Last gear and output shaft of a small servo. Heights from its lower face, z = 0; mm.
- Driven by a 10-tooth pinion, module 0.6, 22.5°, shifted out 0.2 module, 10.8 away, z = 0 to 5.85; ratio 2.6, backlash 0.05.
- A wheel on the pinion's axis, 13.8 across, spans z = 5.85 to 9.05.
- Bearings 6 x 10 x 3: one inside the gear from z = 0, on a fixed boss; one round the shaft from z = 9.4, seal above.
- Horn: 25-tooth spline, 5.9 over tips, z = 14 to 17; screw 2.6, reaching 6.7 in.
- A sensor shaft, 3 across, flat 1.0 off centre and facing the pinion at mid-travel, enters from below to z = 6.0.
- Fixed stops on both sides, 5.3 out, from z = 6.0 up, faces 1.2 off centre towards the pinion; travel ±90°.
- 0.54 N m; rod pull 70 N at z = 18.6.
- Up to 60 °C; 20,000 yearly.

Moulding gear, shaft, stop tab and sensor socket together removes every joint that could slip, and PA6-GF30 carries the load. The mesh force is 0.54 / 0.0078 = 69 N on a 5.5 face. At the upper bearing, the rod bends the hollow 5.99 shaft with 70 x 7.7 = 539 N mm, about 26 MPa.

The wheel has 26 teeth, with their tips cut back 0.05 to clear the pinion's round roots. Under the teeth, 2.0 of ring remains round the bearing. The neck is 7.0 across, which just passes the neighbouring wheel. It ends 0.08 short of the upper bearing as float.

The tab is 2.4 wide, so its flank meets the stops at 90°. Two small crush ribs hold the sensor's flat without play. The gate sits on the axis, in the socket's floor, so the wheel shrinks round; a drill spots it away.

The part in build123d (millimetres):

```python
"""Output gear, its lower face on z = 0. Z_ sizes are heights above the servo's base, which lies 27.2 below that face."""

import math
from build123d import *

DRAFT = 0.6  # degrees, on moulded walls
LEAD_IN = 0.3
INSIDE_R = 0.4  # inside corners of the mouldings
MESH_4 = (0.6, 10, 26, 22.5, 0.2, 0.05)
TIP_CLEARANCE = 0.1
OUTPUT_TOPPING = 0.05  # off the tips of the output wheel, whose broad corners must clear the pinion's round roots
PINION_THINNING = 0.06  # modules that come off each pinion's teeth; the wheel gives the rest of the backlash
ROOT_ROUND = 0.45  # modules of each gap's depth that are one round arc
GEAR_1_FACE, GEAR_2_FACE, OUTPUT_FACE, GEAR_3_FACE = 1.3, 1.9, 5.5, 3.2  # the four wheels, from the lowest up
GEAR_GAP = 0.35  # between teeth that pass over each other; the hubs stop each gear well before it is used up
Z_GEAR_1 = 23.3
Z_GEAR_2 = Z_GEAR_1 + GEAR_1_FACE + GEAR_GAP
Z_GEAR_3 = Z_OUTPUT = Z_GEAR_2 + GEAR_2_FACE + GEAR_GAP
Z_GEAR_TOP = Z_OUTPUT + OUTPUT_FACE + GEAR_GAP + GEAR_3_FACE  # upper face of the second and third gear
BEARING_BORE, BEARING_D, BEARING_W = 6, 10, 3
BEARING_PUSH = 0.005  # the lower one goes into the output gear by hand
BEARING_SLIP = 0.01  # both inner rings slide on, so that the gear lifts out and no press force passes through the balls
BEARING_RELIEF_D, BEARING_RELIEF = 8.6, 0.15
Z_UPPER_BEARING = Z_GEAR_TOP + GEAR_GAP
END_FLOAT = 0.08  # of the output shaft between the two bearings
SHOULDER_D = 7.0
SPLINE_TEETH, SPLINE_D, SPLINE_ROOT_D = 25, 5.9, 5.4  # standard 25-tooth servo spline
Z_SPLINE, Z_SHAFT_END = 41.2, 44.2
SOCKET_PLAY, CRUSH_R, CRUSH, CRUSH_ANGLE = 0.1, 0.3, 0.04, 135  # two light ribs keep the potentiometer's flat on the socket's
SOCKET_ROOM, GATE_SPOT_D = 0.4, 1.6  # over the potentiometer's shaft; a drill spots the gate away there
TAB_W, TAB_R, TAB_H = 2.4, 6.8, 3.0  # stop tab
POT_SHAFT_D, POT_FLAT, Z_POT_SHAFT_END = 3, 1.0, 33.2
HORN_ANGLE = 25
HORN_PILOT_D, HORN_PILOT_DEPTH = 2.2, 8
SOCKET_DEPTH = Z_POT_SHAFT_END + SOCKET_ROOM - Z_OUTPUT
UP = (Align.CENTER, Align.CENTER, Align.MIN)
DOWN = (Align.CENTER, Align.CENTER, Align.MAX)


def tan(degrees):
    return math.tan(math.radians(degrees))


def polar(radius, degrees):
    return radius * math.cos(math.radians(degrees)), radius * math.sin(math.radians(degrees))


def circles(builder, diameter, z):
    """The round edges of that diameter at that height."""
    return [e for e in builder.edges().filter_by(GeomType.CIRCLE) if abs(2 * e.radius - diameter) < 0.01 and abs(e.arc_center.Z - z) < 0.01]


def lead_in(diameter, size, x, z, way):
    """The cone that chamfers the mouth of a bore at (x, 0, z); the bore runs from there up (1) or down (-1)."""
    return Solid.make_cone(diameter / 2 + size, diameter / 2 - size, 2 * size, Plane((x, 0, z), z_dir=(0, 0, way)))


def tip_radius(module, count, shift):
    return module * (count / 2 + 1 + shift)


def spur(module, count, angle, shift, thinning, tooth_at, topping=0.0):
    """An involute spur gear with round roots, the middle of one tooth at that angle."""
    pressure, pitch = math.radians(angle), 360 / count
    base = module * count / 2 * math.cos(pressure)
    tip = tip_radius(module, count, shift) - topping
    root = tip_radius(module, count, shift) - 2 * module - TIP_CLEARANCE
    foot = max(base, root + ROOT_ROUND * module)

    def flank(radius, middle, side):
        roll = math.acos(base / radius)
        half = (math.pi / 2 + 2 * shift * math.tan(pressure) - thinning) / count + math.tan(pressure) - pressure - math.tan(roll) + roll
        return polar(radius, middle + side * math.degrees(half))

    with BuildSketch() as gear:
        with BuildLine():
            for middle in (tooth_at + k * pitch for k in range(count)):
                for side in (-1, 1):
                    ThreePointArc(*(flank(radius, middle, side) for radius in (foot, (foot + tip) / 2, tip)))
                ThreePointArc(flank(tip, middle, -1), polar(tip, middle), flank(tip, middle, 1))
                ThreePointArc(flank(foot, middle, 1), polar(root, middle + pitch / 2), flank(foot, middle + pitch, -1))
        make_face()
    return gear.sketch


def wheel(mesh, mate_at, topping=0.0):
    """The large gear of a mesh, a gap toward its mate."""
    module, _, count, angle, shift, backlash = mesh
    return spur(module, count, angle, -shift, backlash / module - PINION_THINNING, mate_at + 180 / count, topping)


def spline(play, tooth_at):
    """The 25-tooth serration of the output shaft."""
    pitch = 360 / SPLINE_TEETH
    tip, root = (SPLINE_D + play) / 2, (SPLINE_ROOT_D + play) / 2
    profile = ((root, -0.4), (tip, -0.1), (tip, 0.1), (root, 0.4))
    with BuildSketch() as sketch:
        Polygon([polar(r, tooth_at + (k + share) * pitch) for k in range(SPLINE_TEETH) for r, share in profile], align=None)
    return sketch.sketch


def d_shaft(play):
    """The potentiometer's flatted shaft."""
    with BuildSketch() as sketch:
        Circle((POT_SHAFT_D + play) / 2)
        with Locations((POT_FLAT, 0)):
            Rectangle(POT_SHAFT_D, POT_SHAFT_D, align=(Align.MIN, Align.CENTER), mode=Mode.SUBTRACT)
    return sketch.sketch


shoulder, neck, end = Z_UPPER_BEARING - END_FLOAT - Z_OUTPUT, Z_SPLINE - Z_OUTPUT, Z_SHAFT_END - Z_OUTPUT
journal, mouth = (BEARING_BORE - BEARING_SLIP) / 2, BEARING_W + 2 * BEARING_RELIEF
with BuildPart() as gear:
    extrude(wheel(MESH_4, 0, OUTPUT_TOPPING), OUTPUT_FACE)
    with Locations((0, 0, OUTPUT_FACE)):
        Cone(SHOULDER_D / 2 + shoulder * tan(DRAFT) / 2, SHOULDER_D / 2, shoulder - OUTPUT_FACE, align=UP)
        fillet(circles(gear, SHOULDER_D + shoulder * tan(DRAFT), OUTPUT_FACE), INSIDE_R)
        Box(TAB_R, TAB_W, TAB_H, align=(Align.MAX, Align.CENTER, Align.MIN))
    with Locations((0, 0, shoulder)):
        Cylinder(journal, neck - LEAD_IN - shoulder, align=UP)
    with Locations((0, 0, neck)):  # leads the seal and the bearing from the spline onto the journal
        Cone(journal, SPLINE_D / 2 + 0.01, LEAD_IN, align=DOWN)
    with BuildPart(mode=Mode.ADD):
        extrude(Pos(0, 0, neck) * spline(0, HORN_ANGLE), end - neck)
        with Locations((0, 0, end)):
            Cone(SPLINE_D / 2 - LEAD_IN + 4, SPLINE_D / 2 - LEAD_IN, 4, align=DOWN, mode=Mode.INTERSECT)
    with Locations((0, 0, end)):
        Cylinder(HORN_PILOT_D / 2, HORN_PILOT_DEPTH, align=DOWN, mode=Mode.SUBTRACT)
    # from below: the lower bearing's seat and the potentiometer's socket
    Cylinder((BEARING_D - BEARING_PUSH) / 2, BEARING_W, align=UP, mode=Mode.SUBTRACT)
    add(lead_in(BEARING_D - BEARING_PUSH, LEAD_IN, 0, 0, 1), mode=Mode.SUBTRACT)
    Cylinder(BEARING_RELIEF_D / 2, mouth, align=UP, mode=Mode.SUBTRACT)
    with BuildSketch():
        add(d_shaft(SOCKET_PLAY))
        with Locations([polar(POT_SHAFT_D / 2 - CRUSH + CRUSH_R, side * CRUSH_ANGLE) for side in (-1, 1)]):
            Circle(CRUSH_R, mode=Mode.SUBTRACT)
    extrude(amount=SOCKET_DEPTH, mode=Mode.SUBTRACT)
    add(lead_in(POT_SHAFT_D + SOCKET_PLAY, LEAD_IN, 0, mouth, 1), mode=Mode.SUBTRACT)
    with Locations((0, 0, SOCKET_DEPTH)):
        Cone(GATE_SPOT_D / 2, 0, GATE_SPOT_D / 2 / tan(59), align=UP, mode=Mode.SUBTRACT)

result = gear.part
```
